Back plate of a robot's camera ring, lowered over a cable of 90 to 200 mm. Datum in mm: x, z from the hood's axis; the cable's axis lies between z = +24 and -41.
- Closes a dish of 297 radius, centred at z = 8.
- Four rods carry it, M6 at (±45, 118) and (±132, -26).
- Junction box, inside: M4 at (±91, 184) and (±91, 262). Its neck is 199 wide and ends at z = 270.
- Recorder, inside: M4 at (±55, 222).
- Two radios, outside: M4 at (±128, 226) and (±158, 226); leads at (±128, 193).
- Four cameras at 45° to the axes, each with two M3, 36 apart, at radius 187; the upper pair about z = 0, the lower about z = -22.
- M18 sensor at (-135, 30).
- A finger must reach a lock pin in front of the ring, at (-120, -86).
- Carries 5 kg more, outside at (0, 130). Rain. 20 a year.

Everything mounts flat, so the plate is one laser-cut sheet of 3 mm 5052 with clearance holes, and needs no bending. The payload's 49 N goes into four M6 rods close round the cable's opening. The plate has no holes for the payload alone: its bracket, up to 4 mm thick, goes under the screws of the upper two rods, 90 mm apart, whose M6 x 16 then still hold by 9 mm.

The outline follows the dish's 297 mm radius, cut flat at z = 270 over 200 mm to end with the junction box's neck. The cable's way is an arch of 110 mm radius about z = -22, open downward at full width. A 200 mm cable at its lowest then has 10 mm beside it. Below z = -185 the way flares to about 152 mm from the middle, which guides the ring onto the cable.

At (±120, -96) two arcs of 22 mm radius widen the way to 142 mm from the middle, so that a finger reaches the lock pin. Left plain, the arcs would meet the way's sides in four sharp points of 63°, just where the finger goes in, and the cut at z = 270 would leave two of 70° on the rim, at (±100, 288). So these points and the two corners of the way's mouth are rounded to 3 mm, and the edges of the way and the outline, sharp from the laser, are broken by 0.3 mm on both faces, for the hand's sake and the cable's. The radios' leads pass 12 mm holes, and the sensor an 18.3 mm one, held by its nuts.

CAD program (CadQuery, mm):

```python
"""Ring back, drawn flat: the brief's z is Y here, and the outer face lies on Z = 0."""

import math

import cadquery as cq

PLATE = 3
EDGE_BREAK = 0.3  # chamfer on the cut edges that a hand or the cable meets
POINT_R = 3  # rounds the outline's sharp points
PASSAGE_R = 110
PASSAGE_Z = -22
RANGER_D = 18
HEAD_RANGER = (-135, 30)
UPRIGHT_X = 120
LOCK_Z = -86
DISH_Z = 8
DISH_R = 297
FLARE_X = 185
FLARE_Z = -185
RING_RODS = [(sx * x, z) for sx in (-1, 1) for x, z in ((45, 118), (132, -26))]
JUNCTION_TOP = 270
GAP_X = 100
JUNCTION_SCREWS = [(sx * 91, z) for sx in (-1, 1) for z in (184, 262)]
CAMERA_R = 206
CAMERA_PLACES = [(45, 0), (135, 0), (225, PASSAGE_Z), (315, PASSAGE_Z)]  # angle, and the height aimed at: the lower pair sees under the thickest stay
MOUNT_SCREWS = [(-19, -18), (-19, 18)]
RECORDER_Z = 222
RECORDER_HOLES = 110
RADIO_AT = (150, 198)
RADIO_HOLES = [(-22, 28), (8, 28)]
RADIO_LEAD = (-22, -5)
CLEAR = {3: 3.4, 4: 4.5, 5: 5.5, 6: 6.6}


def pair(distance, centre=(0, 0)):
    return [(centre[0] - distance / 2, centre[1]), (centre[0] + distance / 2, centre[1])]


def mirrored(points):
    return [(side * x, y) for side in (1, -1) for x, y in points]


def passage(bottom):
    """The arched way for the cable, open downward and flared at its mouth."""
    return (
        cq.Workplane("XY")
        .moveTo(FLARE_X, bottom)
        .lineTo(PASSAGE_R, FLARE_Z)
        .lineTo(PASSAGE_R, PASSAGE_Z)
        .threePointArc((0, PASSAGE_Z + PASSAGE_R), (-PASSAGE_R, PASSAGE_Z))
        .lineTo(-PASSAGE_R, FLARE_Z)
        .lineTo(-FLARE_X, bottom)
        .close()
        .extrude(PLATE)
    )


def round_ring(points, angle, height):
    c, s = math.cos(math.radians(angle)), math.sin(math.radians(angle))
    return [((CAMERA_R + x) * c - y * s, (CAMERA_R + x) * s + y * c + height) for x, y in points]


MOUNT_HOLES = [point for place in CAMERA_PLACES for point in round_ring(MOUNT_SCREWS, *place)]
RADIO_SCREWS = mirrored([(RADIO_AT[0] + x, RADIO_AT[1] + z) for x, z in RADIO_HOLES])
RADIO_WAYS = mirrored([(RADIO_AT[0] + RADIO_LEAD[0], RADIO_AT[1] + RADIO_LEAD[1])])

# a finger reaches the rear lock pin
finger = cq.Workplane("XY").moveTo(-UPRIGHT_X, LOCK_Z - 10).circle(22).extrude(PLATE)
gap = (
    cq.Workplane("XY")
    .moveTo(0, (JUNCTION_TOP + DISH_R + DISH_Z) / 2)
    .rect(2 * GAP_X, DISH_R + DISH_Z - JUNCTION_TOP)
    .extrude(PLATE)
)

plate = (
    cq.Workplane("XY")
    .moveTo(0, DISH_Z)
    .circle(DISH_R)
    .extrude(PLATE)
    .cut(passage(-DISH_R))
    .cut(finger)
    .cut(finger.mirror("YZ"))
    .cut(gap)
)

# The points on the rim, beside the finger's arcs and at the way's mouth
plate = (
    plate.edges("|Z")
    .filter(
        lambda edge: edge.Center().y > JUNCTION_TOP + 1
        or (edge.Center().y < PASSAGE_Z - 1 and abs(edge.Center().y - FLARE_Z) > 1)
    )
    .fillet(POINT_R)
)

# The way and the outline, on both faces; the holes come later and stay plain
plate = plate.faces("|Z").edges().chamfer(EDGE_BREAK)

result = (
    plate.faces(">Z")
    .workplane(origin=(0, 0, PLATE))
    .pushPoints(RING_RODS)
    .hole(CLEAR[6])
    .pushPoints(JUNCTION_SCREWS + RADIO_SCREWS + pair(RECORDER_HOLES, (0, RECORDER_Z)))
    .hole(CLEAR[4])
    .pushPoints(MOUNT_HOLES)
    .hole(CLEAR[3])
    .pushPoints(RADIO_WAYS)
    .hole(12)
    .pushPoints([HEAD_RANGER])
    .hole(RANGER_D + 0.3)
)
```
